Eight 9.9 mm rods run the length of an arrester core, 991 mm between the end fittings, round a column of ceramic blocks 64 mm across. Over that length they could bow. Two of these parts, clamped in the column, should hold them in place.

From the column's axis, the rods are on a 76 mm circle at 45° steps. On the same circle, starting 22.5° from a rod and then every 90°, four 8 mm strands of silicone must be able to run past. The part is threaded over the rods during stacking, carries the column's 100 kN clamp and passes its current.

The core is then moulded in silicone with a 110 mm trunk. The part is at high voltage, so it must be well buried and have no sharp edge. Yearly need: 4,000.

Because the part sits in the current path it is metal: 5 mm aluminium 5052 plate, laser-cut to a round blank and finished on the mill.

The diameter is a compromise. At 92 mm there are still 2.7 mm of metal outside each rod hole at mid-thickness, and at least 9 mm of silicone over the rim. The rim is rounded with 2 mm radii on both sides, so the electric field finds no corner there.

The rod holes are 10.5 mm. That lets the disc slide down eight rods at once, yet holds each within 0.3 mm of its place. Four 8 mm holes let the silicone through. All holes are chamfered 0.5 mm from both sides, which removes live edges and keeps the rods from being scored.

The part in FreeCAD (millimetres):

```python
"""Stabilising disc."""

import math

import FreeCAD as App
import Part
from FreeCAD import Vector

RODS = 8
ROD_R = 38
FLOWS, FLOW_D = 4, 8
EDGE = 0.5
DISC_D, DISC_T, DISC_EDGE_R, DISC_HOLE = 92, 5, 2, 10.5


def polar_places(radius, count, start_angle=0):
    angles = [math.radians(start_angle + i * 360 / count) for i in range(count)]
    return [Vector(radius * math.cos(a), radius * math.sin(a), 0) for a in angles]


ROD_PLACES = polar_places(ROD_R, RODS)
FLOW_PLACES = polar_places(ROD_R, FLOWS, start_angle=180 / RODS)


def circles(shape, radius):
    return [e for e in shape.Edges
            if isinstance(e.Curve, Part.Circle) and abs(e.Curve.Radius - radius) < 1e-6]


def disc_body():
    body = Part.makeCylinder(DISC_D / 2, DISC_T)
    return body.makeFillet(DISC_EDGE_R, circles(body, DISC_D / 2))


disc = disc_body()
for places, diameter in ((ROD_PLACES, DISC_HOLE), (FLOW_PLACES, FLOW_D)):
    holes = [Part.makeCylinder(diameter / 2, DISC_T + 2, p - Vector(0, 0, 1)) for p in places]
    disc = disc.cut(holes)
    disc = disc.makeChamfer(EDGE, circles(disc, diameter / 2))

result = disc
Part.show(result)
```
